The hands of an open wall clock need a calm, warm background that stands out from a patterned wall. Taking the hand axis as datum, this part must hide a movement 56.4 mm square and brackets that reach 40 mm right (at 20 to 28 mm up) and 39 mm down. It may extend left to a round rim of 145 mm inner radius. A numeral's bar starts 40 mm above the axis, and the first free rod's edge is 50 mm below it. The part lies on a flat steel plate. An 8 mm threaded bush passes through it and ends 9.1 mm in front of that plate; a 14 mm washer and nut, 2.5 mm thick together, clamp it. Rooms are dry; 4,000 a year are needed.

Wood-faced MDF gives the grain and stays flat on its steel backing. Both sides are faced, so that it does not bow.

It is 80 mm high, centred on the axis, which brings the top edge to the numeral's bar and covers the lower bracket by 1 mm. The left end follows the rim's 145 mm radius. The right end is a nose of 48 mm radius, 51 mm from the axis. The corner of the right-hand bracket lies 46.4 mm from the nose's centre, so it stays hidden. Shoulders of 12 mm radius lead into the nose.

A thickness of 3 mm leaves 6.1 mm of thread in front, for 2.5 mm of washer and nut. The 9.5 mm hole gives the bush 0.75 mm of play all round, which takes up small errors in gluing, and the washer still covers it.

The hole is drilled and the outline routed, both straight through; then the panel is lacquered.

The model, in CadQuery:

```python
"""Panel."""

import math

import cadquery as cq

RING_OD = 300
RING_WIRE = 5
INNER_R = RING_OD / 2 - RING_WIRE
PANEL_H, PANEL_NOSE, NOSE_R, SHOULDER_R = 80, 51, 48, 12
PANEL_T, PANEL_HOLE = 3, 9.5


def panel_outline():
    """Follows the ring on the left, and ends in a round nose on the right."""
    half_h = PANEL_H / 2
    ring_x = -math.sqrt(INNER_R**2 - half_h**2)
    shoulder_x = PANEL_NOSE - NOSE_R + math.sqrt(NOSE_R**2 - half_h**2)
    return (
        cq.Workplane("XY")
        .moveTo(ring_x, -half_h)
        .lineTo(shoulder_x, -half_h)
        .threePointArc((PANEL_NOSE, 0), (shoulder_x, half_h))
        .lineTo(ring_x, half_h)
        .threePointArc((-INNER_R, 0), (ring_x, -half_h))
        .close()
    )


panel = (
    panel_outline()
    .extrude(PANEL_T)
    .edges("|Z")
    .edges(">X")
    .fillet(SHOULDER_R)
    .faces(">Z")
    .workplane(origin=(0, 0, 0))
    .hole(PANEL_HOLE)
)

result = panel
```
